People in gloves carry a 300 mm wafer pod by a handle on its right wall, which takes 90 N upward and must alone catch the full pod, 82 N pulled outward. Lengths run rearward along the wall from the pod's middle, where the wall is 164.6 mm from the pod's axis and closes in 3 degrees; heights start at the base plate's underside. Wall lugs stand at -117 mm, 106.3 to 147.7 mm high, and at 68 mm, 134 to 148 mm high, each with an 8 mm hook that points rearward over a 3.2 mm gap; the base plate has 4.6 mm holes at -38 and 70 mm, 5 mm out from the wall, in pads 8 mm high; forks need a ledge 58 mm up that reaches 210 mm from the axis, with a V notch 14 mm deep in its edge at 10 mm, nothing may pass 213 mm, and 20,000 a year must stand washing and 70 C.

An outward pull of 82 N would peel a handle off if only its foot were held. So a 3 mm panel lies against the wall and slides forward under both hooks: two teeth go under the front lug, and the edge of a window under the rear one. Two screws from below, in holes 12.5 mm deep, then keep it from sliding back.

I mould it in clear polycarbonate; no charge has to drain through it. The grip stands 29 mm off the wall for gloved fingers. A solid bar would sink, so it is a 2.5 mm web with four thin fins, 7.5 and 10.5 mm high, tied by cross ribs. It ends about 210 mm from the pod's axis, inside the 213 mm allowed.

The panel is open behind the grip, so that the mould's core can form the finger room from the wall side. The fork ledge is 3.2 mm thick at its root, and gussets tie it to the panel.

The model, in CadQuery:

```python
"""Right handle. x runs rearward along the wall, y up from the base plate's underside, z out from the wall."""

from math import cos, radians, sin, tan
import cadquery as cq

DRAFT, RIB, PLAY = 0.6, 2.4, 0.2
SIDES = (1, -1)
FACE = -166  # SEMI E62: plane of the door's face
HALF_W = 172
SIDE_TAPER = 3
SHOULDER = 24
LUG_Y, LUG_Z, LUG_L, HOOK_L = -117, 127, 41.4, 11  # lug for the handle
REAR_LUG = (68, 141, 14)  # a second one behind the grip's rear end: place, height, length
LARGE_SCREW = (4.2, 13, 8, 3.5)
PILOT = 0.8
SEAT = 2.5
BASE_RIB_H = 8
PANEL_T, PANEL_FRONT, PANEL_REAR, PANEL_TOP, PANEL_RIB = 3, -118, 85, 203, 7
REAR_TOP, NOTCH_END, PANEL_HOLE = 153, -91, 11
WINDOW = [(-78, PANEL_TOP), (-78, 160), (-66, 140), (13, 113), (42, 129), (42, 169)]
WINDOW_RIM = [(-80, 172), (-80, 159.5), (-67.5, 138.5), (13, 111), (44, 127.5)]
PANEL_HOLES = [(-97, 161), (-97, 70), (-97, 36), (-66, 118), (-66, 77), (-66, 28), (-35, 117), (-32, 83), (-32, 32), (4, 30)]
UPRIGHTS = [(-87, 172), (-54, 135), (-47, 132), (-21, 123), (15, 113), (48, 126), (57, 107), (PANEL_REAR - 1, REAR_TOP - 1)]  # place, top
GUSSETS = [(-87, 20, 14), (-47, 42, 26), (9, 46, 22), (57, 46, 24)]  # place, height, reach
LEDGE_Z, LEDGE_X, LEDGE_NOTCH = 58, 210, (10, 14)  # fork-lift flange
GRIP_KNEE, GRIP_TILT, GRIP_FINS, GRIP_GAP, GRIP_RIBS = (-70, 186), 18, (15, 5), 29, (4, 44, 76, 104)
FEET, FOOT_OUT, FOOT_TOP = (-38, 70), 5, 23  # bosses for the screws through the base


def lean(height, angle=DRAFT):
    return height * tan(radians(angle))


def side(y):
    """Half width of the shell outside, at y."""
    return HALF_W - lean(y - FACE - SHOULDER, SIDE_TAPER)


def peg(d, z0, z1):
    """A round boss or cored hole, d across at z0, that narrows toward z1."""
    h = z1 - z0
    return cq.Workplane(obj=cq.Solid.makeCone(d / 2, d / 2 - lean(h), h, cq.Vector(0, 0, z0)))


def rib(a, b, z0, z1, thick=RIB, ramp=0):
    """A drafted rib from a to b, rooted at z0; a ramp bevels its end at b."""
    run = cq.Vector(*b) - cq.Vector(*a)
    middle = cq.Vector(*a) + run * 0.5 + cq.Vector(0, 0, z0)
    length, h = run.Length, z1 - z0
    e = lean(h)
    # the wedge rises along its local y, which is z here
    plane = cq.Plane(origin=middle, xDir=run, normal=run.cross(cq.Vector(0, 0, 1)))
    return cq.Workplane(plane).wedge(length, h, thick, e, e, length - e - ramp, thick - e, centered=(True, False, True))


def grip_band(v0, v1):
    """The strip between two offsets from the grip's bent centre line."""
    x, y = GRIP_KNEE
    c, s = cos(radians(GRIP_TILT)), sin(radians(GRIP_TILT))

    def line(v):
        return [(x - 30, y + v), (x + lean(v, GRIP_TILT / 2), y + v), (x + 145 * c + v * s, y - 145 * s + v * c)]

    return [*line(v0), *line(v1)[::-1]]


def grip_arch(out):
    """The room for the fingers under the grip, grown by out."""
    u0, u1 = WINDOW[0][0] - out, WINDOW[-1][0] + out
    return (
        cq.Workplane("XZ")
        .polyline([(u0, 0), (u1, 0), (u1 - 2, GRIP_GAP + out), (u0 + 2, GRIP_GAP + out)])
        .close()
        .extrude(-2 * PANEL_TOP)
        .edges("|Y and >Z")
        .fillet(12 + out)
    )


def grip():
    """Four fins on a thin web, tied by cross ribs."""
    bar = cq.Workplane().polyline(grip_band(-GRIP_FINS[0], GRIP_FINS[0])).close().extrude(45).intersect(grip_arch(2.5))
    for u in GRIP_RIBS:
        tie = rib((u, -GRIP_FINS[0]), (u, GRIP_FINS[0]), 0, 45, 2.6)
        bar = bar.union(tie.rotate((0, 0, 0), (0, 0, 1), -GRIP_TILT).translate((*GRIP_KNEE, 0)))
    for v, out in zip(GRIP_FINS, (10, 13)):
        for s in SIDES:
            bar = bar.union(cq.Workplane().polyline(grip_band(s * v - 1.3, s * v + 1.3)).close().extrude(45, taper=DRAFT))
        bar = bar.intersect(grip_arch(out))
    return bar.cut(grip_arch(0))


def make_handle():
    low, high, foot = LUG_Z - LUG_L / 2 - PLAY, LUG_Z + LUG_L / 2 + PLAY, BASE_RIB_H - 2
    (at, deep), length = LEDGE_NOTCH, PANEL_REAR - PANEL_FRONT

    def reach(u):
        return LEDGE_X - side(u)

    ledge_outline = [(-length, 0), (length, 0), *[(u, reach(u) - cut) for u, cut in ((length, 0), (at + deep, 0), (at, deep), (at - deep, 0), (-length, 0))]]
    ledge = rib((PANEL_FRONT + 0.5, LEDGE_Z), (PANEL_REAR - 0.5, LEDGE_Z), 1, 55, 3.2).intersect(
        cq.Workplane("XZ").polyline(ledge_outline).close().extrude(-PANEL_TOP)
    )

    panel_outline = [(PANEL_FRONT, foot), (PANEL_REAR + 0.5, foot), (PANEL_REAR + 0.5, REAR_TOP), *WINDOW[::-1], (PANEL_FRONT, PANEL_TOP),
                     (PANEL_FRONT, high), (NOTCH_END, high), (NOTCH_END, low), (PANEL_FRONT, low)]
    panel = (
        cq.Workplane()
        .polyline(panel_outline)
        .close()
        .extrude(PANEL_T)
        # teeth that slide under the shell's lug
        .pushPoints([(LUG_Y + 7.5, low), (LUG_Y + 7.5, high)])
        .rect(8, 8)
        .extrude(PANEL_T)
        # the rear lug passes through this window and hooks over its edge
        .pushPoints([(REAR_LUG[0] + 3.3 - (HOOK_L + 3) / 2, REAR_LUG[1])])
        .rect(HOOK_L + 3, REAR_LUG[2] + 2 * PLAY)
        .cutBlind(PANEL_T)
        .pushPoints(PANEL_HOLES)
        .circle(PANEL_HOLE / 2)
        .cutBlind(PANEL_T)
    )
    handle = ledge.union(panel)

    rim = PANEL_FRONT + 1.3
    for a, b in [*[((u, foot), (u, top)) for u, top in UPRIGHTS], ((rim, foot), (rim, low - 0.3)), ((rim, high + 0.3), (rim, PANEL_TOP - 0.3)),
                 ((rim, PANEL_TOP - 1.3), (NOTCH_END + 3, PANEL_TOP - 1.3)), ((rim, high + 2.5), (WINDOW[0][0] + 2, high + 2.5)), ((rim, low - 1.5), (PANEL_REAR - 1, low - 1.5))]:
        handle = handle.union(rib(a, b, 1, PANEL_RIB, 2))
    for a, b in zip(WINDOW_RIM, WINDOW_RIM[1:]):
        handle = handle.union(rib(a, b, 1, PANEL_RIB + 1, RIB))
    for u, height, out in GUSSETS:
        handle = handle.union(rib((u, LEDGE_Z), (u, LEDGE_Z + height), 1, out, 2, ramp=height - 2))
    handle = handle.union(rib((UPRIGHTS[-1][0], foot), (UPRIGHTS[-1][0], LEDGE_Z), 1, 30, 2))
    for u in FEET:
        handle = handle.union(rib((u, foot), (u, FOOT_TOP), 1, FOOT_OUT + 4.2, 8.6))
    handle = handle.union(grip())

    # trim the foot level with the top of the base's ribs
    handle = handle.cut(cq.Workplane().box(3 * length, 2 * BASE_RIB_H, 200))
    pilot = peg(PILOT * LARGE_SCREW[0], BASE_RIB_H, FOOT_TOP - SEAT).rotate((0, 0, 0), (1, 0, 0), -90)  # turns z to y
    for u in FEET:
        handle = handle.cut(pilot.translate((u, 0, FOOT_OUT)))
    return handle


result = make_handle()
```
